A ball screw is held in its bearings by one nut, tightened by the machine's fitter. Take the outer face of the collar it presses on as z = 0, with z pointing away from the bearings; mm.

- Screw: plain journal of 20 until its M20 × 1 thread begins, at z = 1.5 at the latest; the thread ends at z = 13, where a coupling starts.
- Collar: pressing land from 20.6 to 24.4 in diameter, to be met squarely.
- Bearing cover: does not turn; a round opening of 36 surrounds the nut up to z = 3.
- Two bought M4 × 6 set screws with brass tips lock it on the thread. They take a 2 mm key and must not stand out.
- Tools: an ordinary open spanner, 50 N m.
- Load: 12.5 kN of clamp plus 7.5 kN of thrust.
- Coolant mist; repeated removal; 3,000 a year.

An open spanner wants flats, and the set screws want depth. A 30 square gives both: its corners, cut to 35, clear the 36 opening by 0.5 and leave 7.5 of wall outside the thread. A 6 mm set screw sinks there; through a flat, with 5 of wall, it would stand out. The two holes sit in neighbouring corners at z = 7, clear of the cover.

The first 2 mm are bored to 20.6. A thread there would meet the plain journal and stop the nut short of the collar. Thread follows from 2 to 11. Taking half its cylinder as the shear area, 20,000 / (π × 20 × 8.7 / 2) = 73 MPa.

I mill it from 42CrMo4 square bar bought tempered, so no heat treatment distorts the thread. A 29 boss, 2 long, carries the pressing face. Face and thread are turned last in one chucking, which keeps them square. Nickel plating leaves both bare.

CAD program (FreeCAD, mm):

```python
"""Lock nut."""

import math

import FreeCAD as App
import Part
from FreeCAD import Vector

EDGE = 0.5
JOURNAL = 20
MOUTH = 0.3  # chamfer at close fits
NUT_FLATS = 30
NUT_CORNERS = 35
NUT_LENGTH = 11
BOSS_D, BOSS_LENGTH = 29, 2  # presses on the front collar
RELIEF = 2  # unthreaded, for a screw whose thread begins as late as z = 1.5
SET_D = 4
SET_CSINK = 4.3
SET_FROM_FACE = 4
SET_ANGLES = (45, 135)
SET_Z = NUT_LENGTH - SET_FROM_FACE


def radial_hole(angle):
    """One of the nut's radial holes, countersunk at the corner."""
    way = Vector(math.cos(math.radians(angle)), math.sin(math.radians(angle)), 0)
    over = 1  # the tool starts this far outside the nut
    start = way * (NUT_CORNERS / 2 + over) + Vector(0, 0, SET_Z)
    hole = Part.makeCylinder(SET_D / 2, NUT_CORNERS / 2 + over, start, -way)
    csink_r = SET_CSINK / 2 + over  # 90 degrees, so radius and depth are equal
    return hole.fuse(Part.makeCone(csink_r, 0, csink_r, start, -way))


height = NUT_LENGTH - BOSS_LENGTH
nut = Part.makeBox(NUT_FLATS, NUT_FLATS, height, Vector(-NUT_FLATS / 2, -NUT_FLATS / 2, BOSS_LENGTH))
nut = nut.common(Part.makeCylinder(NUT_CORNERS / 2, height, Vector(0, 0, BOSS_LENGTH)))
nut = nut.makeChamfer(EDGE, [e for e in nut.Edges if e.CenterOfMass.z > NUT_LENGTH - 0.01])
nut = nut.fuse(Part.makeCylinder(BOSS_D / 2, BOSS_LENGTH)).removeSplitter()
nut = nut.makeChamfer(EDGE, [e for e in nut.Edges if e.CenterOfMass.z < 0.01])

# relief and thread
profile = Part.makePolygon([
    Vector(0, 0, 0),
    Vector(JOURNAL / 2 + MOUTH, 0, 0),
    Vector(JOURNAL / 2 + MOUTH, 0, RELIEF - MOUTH),
    Vector(JOURNAL / 2, 0, RELIEF),
    Vector(JOURNAL / 2, 0, NUT_LENGTH - MOUTH),
    Vector(JOURNAL / 2 + MOUTH, 0, NUT_LENGTH),
    Vector(0, 0, NUT_LENGTH),
    Vector(0, 0, 0),
])
nut = nut.cut(Part.Face(profile).revolve(Vector(0, 0, 0), Vector(0, 0, 1), 360))

for angle in SET_ANGLES:
    nut = nut.cut(radial_hole(angle))

result = nut
Part.show(result)
```
